A drone's folding arm turns on a 4.98 mm steel pin at the top of its nylon hub, and the same spot must take the thrust of the spring that locks the arm. From the hub's top face, the hub is bored 13.5 mm wide and 5.9 mm deep, with a moving cam follower coming up to 6.2 mm below that face; the fixed upper jaw, of anodised aluminium, is 0.8 mm above it. The coil spring is 10.2 mm outside, of 1.7 mm wire, and its upper end must sit 1.3 mm below the hub's face, centred on the pin. It pushes up with 92 to 133 N. Sideways, the pin presses with 128 N in flight and about 1,120 N in a hard landing. Dust and dew get in; 400 a year.

One turned piece can be journal bearing, thrust washer and spring seat. Phosphor bronze does all three against steel and aluminium, and survives dew.

The seat is 13.56 mm, knurled, and presses 4.2 mm into the hub. That stays 2 mm clear of the follower at its highest. A flange 19.4 mm across fills the 0.8 mm to the jaw and rubs on it: 133 N over about 258 mm² is only 0.5 MPa.

From below, a cup of 10.6 mm bore centres the spring and ends at the required 1.3 mm. This leaves a 1.5 mm wall round the spring, and only 2.1 mm of length for the 5.02 mm pin bore. The pressure there is 128 / (5 × 2.1) = 12 MPa in flight, which suits a joint turned by hand. A hard landing brings about 107 MPa for a moment, so the bore should be checked for play afterwards.

The part in FreeCAD (millimetres):

```python
"""Pin bush, drawn upside down: z = 0 is the hub's top face, and Z points down into the hub."""

import FreeCAD as App
import Part
from FreeCAD import Vector

PIN_D = 5
FLANGE_D = 19.4
FLANGE_T = 0.8
PIN_BUSH = (13.5, 4.2)
SPRING_CUP = (10.6, 1.3)  # the spring's cup: its bore, and how deep its floor lies under the hub's top face


def turned(*profile):
    """Revolves an outline of (diameter, z) about Z."""
    points = [Vector(d / 2, 0, z) for d, z in profile]
    half = Part.Face(Part.makePolygon(points + points[:1]))
    return half.revolve(Vector(0, 0, 0), Vector(0, 0, 1), 360)


BUSH_GRIP, BUSH_EDGE = 0.06, 0.3  # the seats are knurled, and drawn plain
PIN_BUSH_BORE = PIN_D + 0.02

d, length, face, edge = PIN_BUSH[0] + BUSH_GRIP, PIN_BUSH[1], -FLANGE_T, BUSH_EDGE
bush = turned((PIN_BUSH_BORE, face), (FLANGE_D - 2 * edge, face), (FLANGE_D, face + edge), (FLANGE_D, 0), (d, 0), (d, length - edge), (d - 2 * edge, length),
              (SPRING_CUP[0], length), SPRING_CUP, (PIN_BUSH_BORE, SPRING_CUP[1]))

result = bush
Part.show(result)
```
